- The end of a drone's wing, which also holds a radio aerial.
- Datum: the wing panel's end at its leading edge; x aft, s outboard, mm.
- There the wing's chord is 162 and its skins are 0.75 thick. The part continues the section to a raked point, 206 further out.
- A carbon tube, 12 outside, ends 20 beyond the joint, at x 44, 5 above the chord line.
- Aerial: an upright wire, 150 long, with a 6.2 body at x 38, s 70. Its lead, 1.8 thick, comes out of the tube and enters the body's side, 4 above the chord line.
- Load: 10 N of lift at 3 g, and scrapes on grass.
- Weight here slows the roll.
- 40 a year.

A pointed, double-curved end with a tube socket and an aerial seat would need several pieces if it were formed from sheet. Printed in PA12 it is one, and the nylon takes scrapes.

It is hollow with walls of about 1.1 mm for the first two thirds, because weight at this place costs most. The last 63 mm is solid, because there the nylon meets the ground first. This costs weight: the section is still 12 mm thick where the hollow ends, and another 29 mm of hollow would save about 12 g.

A solid step 8 mm deep fits inside the wing's skins, so the outsides meet flush and the glue has an overlap. The 12.3 mm socket holds the last 28 mm of the carbon tube, first in the end wall and then in its own 14.4 mm sleeve. The tube thus carries the 10 N of lift, and the skins only hold the tip in line.

The aerial's body has a 6.4 mm upright hole with a side channel for its lead. With these alone it couldn't be slid in: the 1.8 mm lead sticks out of the body's side, and the hole leaves it only 0.2 mm. So a slot 2.5 mm wide, in which the lead comes down with the body, is open from the top down to the channel and runs from the hole to 12 mm aft of its middle. Glue closes the slot once the aerial is in. An opening in the end wall lets the loose powder out.

The part in build123d (millimetres):

```python
"""Right wing tip. The origin is the leading edge at the wing panel's root, on the chord line; x aft, y outboard, z up. The panel's end at its leading edge lies at x 103, y 1200."""

import math
from bisect import bisect
from build123d import *

GLUE = 0.18  # bond line
CHORD = 328
PANEL_L = 1406
TIP_S = 1200
CROWN, BELLY = 0.225, 0.028  # a flat-bottomed section, 10.6 % thick
SKIN = 0.75
LE_SWEEP = 4.9
TE_SWEEP = 3
TIP_EDGE = [(1255, 109), (1290, 119), (1326, 139), (1346, 160), (1364, 183), (1384, 212), (PANEL_L, 248)]  # span, leading edge
SPIGOT_IN = 8
TIP_SPAR_AT = (147, 5)
TIP_SPAR = (12, 10)
AERIAL_AT = (141, 1270)


def sin(a):
    return math.sin(math.radians(a))


def tan(a):
    return math.tan(math.radians(a))


def steps(a, b, count):
    return [a + (b - a) * k / count for k in range(count + 1)]


def blend(rows, x):
    """The row at x, on curves that pass through the given rows and never overshoot them."""
    k = min(max(bisect([r[0] for r in rows], x) - 1, 0), len(rows) - 2)
    h = rows[k + 1][0] - rows[k][0]
    t, out = (x - rows[k][0]) / h, []
    for i in range(1, len(rows[0])):
        rates = [(b[i] - a[i]) / (b[0] - a[0]) for a, b in zip(rows, rows[1:])]
        slopes = [rates[0], *(2 * p * q / (p + q) if p * q > 0 else 0 for p, q in zip(rates, rates[1:])), rates[-1]]
        out.append((1 + 2 * t) * (1 - t) ** 2 * rows[k][i] + t * (1 - t) ** 2 * h * slopes[k] + t * t * (3 - 2 * t) * rows[k + 1][i] + t * t * (t - 1) * h * slopes[k + 1])
    return out


def outline(corners):
    """A face in XY through corners (x, y) or (x, y, radius)."""
    if sum(a[0] * b[1] - a[1] * b[0] for a, b in zip(corners, [*corners[1:], corners[0]])) < 0:
        corners = corners[::-1]
    turns = []
    for a, b, c in zip([corners[-1], *corners], corners, [*corners[1:], corners[0]]):
        at = Vector(*b[:2])
        back, on = (Vector(*a[:2]) - at).normalized(), (Vector(*c[:2]) - at).normalized()
        r, half = (b[2] if len(b) > 2 else 0), back.get_angle(on) / 2
        turns.append([at + back * (r / tan(half)), at + (back + on).normalized() * (r / sin(half) - r), at + on * (r / tan(half))] if r else [at])
    edges = []
    for turn, following in zip(turns, [*turns[1:], turns[0]]):
        edges += [Edge.make_three_point_arc(*turn)] if len(turn) > 1 else []
        edges += [Edge.make_line(turn[-1], following[0])] if (turn[-1] - following[0]).length > 1e-6 else []
    return Face(Wire(edges))


def spline(points):
    return Edge.make_spline([Vector(p) for p in points], parameters=list(range(len(points))))


def closed(*parts):
    """A wire through curves and points in turn, with straight lines between them."""
    edges, ends = [], [(p @ 0, p @ 1) if isinstance(p, Edge) else (Vector(p), Vector(p)) for p in parts]
    for part, (_, end), (start, _) in zip(parts, ends, [*ends[1:], ends[0]]):
        edges += [part] if isinstance(part, Edge) else []
        edges += [Edge.make_line(end, start)] if (end - start).length > 1e-6 else []
    return Wire(edges)


def rod(a, b, d):
    a, b = Vector(a), Vector(b)
    return Solid.make_cylinder(d / 2, (b - a).length, Plane(a, z_dir=b - a))


def boss(x, y, z0, z1, d):
    return rod((x, y, z0), (x, y, z1), d)


def prism(face, place, depth):
    """A face of XY, laid at place and drawn out along its z."""
    return place * Solid.extrude(face, (0, 0, depth))


def upright(y, thickness):
    """Stands a flat piece on edge, fore and aft, with its middle at y."""
    return Pos(0, y + thickness / 2, 0) * Rot(90, 0, 0)


def edges_at(s):
    """Leading edge and chord of the wing panel and its tip, at s from the panel's root."""
    front = s * tan(LE_SWEEP) if s <= TIP_S else blend([(TIP_S - 60, (TIP_S - 60) * tan(LE_SWEEP)), (TIP_S, TIP_S * tan(LE_SWEEP)), *TIP_EDGE], s)[0]
    return front, CHORD - s * tan(TE_SWEEP) - front


def foil_point(t, up):
    return t * t, (1 - t * t) * (CROWN * t if up > 0 else -BELLY * (1 - (1 - t) ** 7))


def foil(s, up, off=0.0, end=None):
    """Points (x, z) along the inside of the upper or lower skin, or off outside it, from the nose to x = end."""
    front, chord = edges_at(s)
    points = []
    for t in steps(0, 1 if end is None else math.sqrt((end - front) / chord), 18):
        (x, z), (xa, za), (xb, zb) = (foil_point(v, up) for v in (t, t - 1e-6, t + 1e-6))
        k = up * off / math.hypot(xb - xa, zb - za)
        points.append((front + chord * x - k * (zb - za), chord * z + k * (xb - xa)))
    return points


def foil_z(s, x, up, off=0.0):
    return foil(s, up, 0, x)[-1][1] + up * off


def foil_wire(s, y, off, end=None, blunt=False):
    upper, lower = ([(x, y, z) for x, z in foil(s, up, off, end)[3 * blunt:]] for up in (1, -1))
    return closed(spline(upper), spline(lower[::-1]))


def rib_end(s):
    return sum(edges_at(s)) - 16


def rib_window(s, x0, x1, web=4.5):
    """The outline of an opening that follows the skins."""
    corners = [(x, foil_z(s, x, up, -web)) for x, up in ((x0, -1), (x1, -1), (x1, 1), (x0, 1))]
    r = min(4, 0.4 * min(corners[2][1] - corners[1][1], corners[3][1] - corners[0][1]))
    return outline([(*p, r) for p in corners])


side = 1

spans = [TIP_S, 1230, 1258, 1284, 1307, 1326, 1343, 1358, 1372, 1385, 1396, PANEL_L]
with BuildPart() as tip:
    add(Solid.make_loft([foil_wire(s, side * s, SKIN + GLUE / 2) for s in spans]))
    add(Solid.make_loft([foil_wire(s, side * s, -GLUE / 2, rib_end(s)) for s in (TIP_S - SPIGOT_IN, TIP_S + 0.5)], True))
    room = Solid.make_loft([foil_wire(s, side * s, -0.3, sum(edges_at(s)) - 10, True) for s in (TIP_S + 3, *spans[1:7])])
    (x, z), (ax, span) = TIP_SPAR_AT, AERIAL_AT
    add(room - rod((x, side * TIP_S, z), (x, side * (TIP_S + 20), z), TIP_SPAR[0] + 2.4) - boss(ax, side * span, -20, 30, 10), mode=Mode.SUBTRACT)
    add(rod((x, side * (TIP_S - 20), z), (x, side * (TIP_S + 22), z), TIP_SPAR[0] + 0.3), mode=Mode.SUBTRACT)
    add(boss(ax, side * span, -20, 30, 6.4), mode=Mode.SUBTRACT)
    add(rod((ax, side * span, 4), (ax + 12, side * span, 4), 4.5), mode=Mode.SUBTRACT)
    add(prism(outline([(ax, side * span - 1.25), (ax + 12, side * span - 1.25, 1), (ax + 12, side * span + 1.25, 1), (ax, side * span + 1.25)]), Pos(0, 0, 4), 26), mode=Mode.SUBTRACT)  # the aerial's lead comes down this slot
    add(prism(rib_window(TIP_S + 5, 162, 205, 2.5), upright(side * (TIP_S - 3), 14), 14), mode=Mode.SUBTRACT)

result = tip.part
```
